A refrigerated benchtop centrifuge needs a barrier round its chamber that holds in a rotor bucket breaking loose at 4,200 rpm: 3.25 kg, centred 0.16 m from the rotor's axis, with walls that sweep heights of 147 to 269 mm above the bench. The barrier stands on the steel base at 21 mm, supports the deck's underside at 308.5 mm, and fits between the bowl's foam jacket, 265.5 mm in radius, and a side panel 277 mm from the axis. Counted anticlockwise from the right, two 26 mm lagged pipes leave at ±16.5°, 286 mm high, and an earth wire at 45°, just under the bowl's rim at 304.5 mm; all three come down with the bowl, while cables cross the base at 225° and 315° and air at 45°, in 3,000 machines a year.

The bucket carries ½ × 3.25 × (0.16 × 440)² ≈ 8 kJ, so the barrier must yield without cracking. I use 8 mm S355, cut by laser, rolled and welded into a ring: it is ductile and stronger than plain mild steel. Whether 8 mm is enough needs a burst test. The ring weighs about 30 kg.

A round wall meets a bucket in the same way at every angle. The 267.5 mm inner radius clears the foam by 2 mm, and the outside stays 1.5 mm from the side panel. A rolled and welded ring is easily 1 mm out in radius: with a 266 mm radius, only 0.5 mm from the foam, it would then bite 0.5 mm into the foam as the bowl comes down. The weld is ground flush inside and out, so that no bead takes up either gap. At 287.5 mm high, the ring fills the height from base to deck and supports the deck nearly all round.

No opening lies in the path of the buckets' walls. Those for cables and air end at 62 mm. Those for the pipes start at 271 mm and the earth wire's at 288 mm. These three are open at the top, because pipes and wire are lowered in with the bowl.

CAD program (CadQuery, mm):

```python
"""Guard ring."""

import cadquery as cq

FOOT_H = 15
BASE_T = 6
DECK_T = 1.5
FLOOR, DECK = FOOT_H + BASE_T, 310
WALL_TOP = DECK - DECK_T
RING_R, RING_T = 267.5, 8  # rolled and welded; grind the weld flush inside and out
BOWL_EARTH = 45
RING_GAPS = [(a, 8, 271, WALL_TOP) for a in (16.5, 343.5)] + [(BOWL_EARTH, 5, 288, WALL_TOP)] + [(a, 10, FLOOR, 62) for a in (45, 225, 315)]  # angle, span, z, z: pipes, cables, air

ring = (
    cq.Workplane("XY")
    .workplane(offset=FLOOR)
    .circle(RING_R + RING_T)
    .circle(RING_R)
    .extrude(WALL_TOP - FLOOR)
)
for angle, span, z0, z1 in RING_GAPS:
    gap = (
        cq.Workplane("XZ")
        .moveTo(RING_R - 1, z0)
        .rect(RING_T + 2, z1 - z0, centered=False)
        .revolve(span, (0, 0, 0), (0, 1, 0))
        .rotate((0, 0, 0), (0, 0, 1), angle - span / 2)
    )
    ring = ring.cut(gap)

result = ring
```
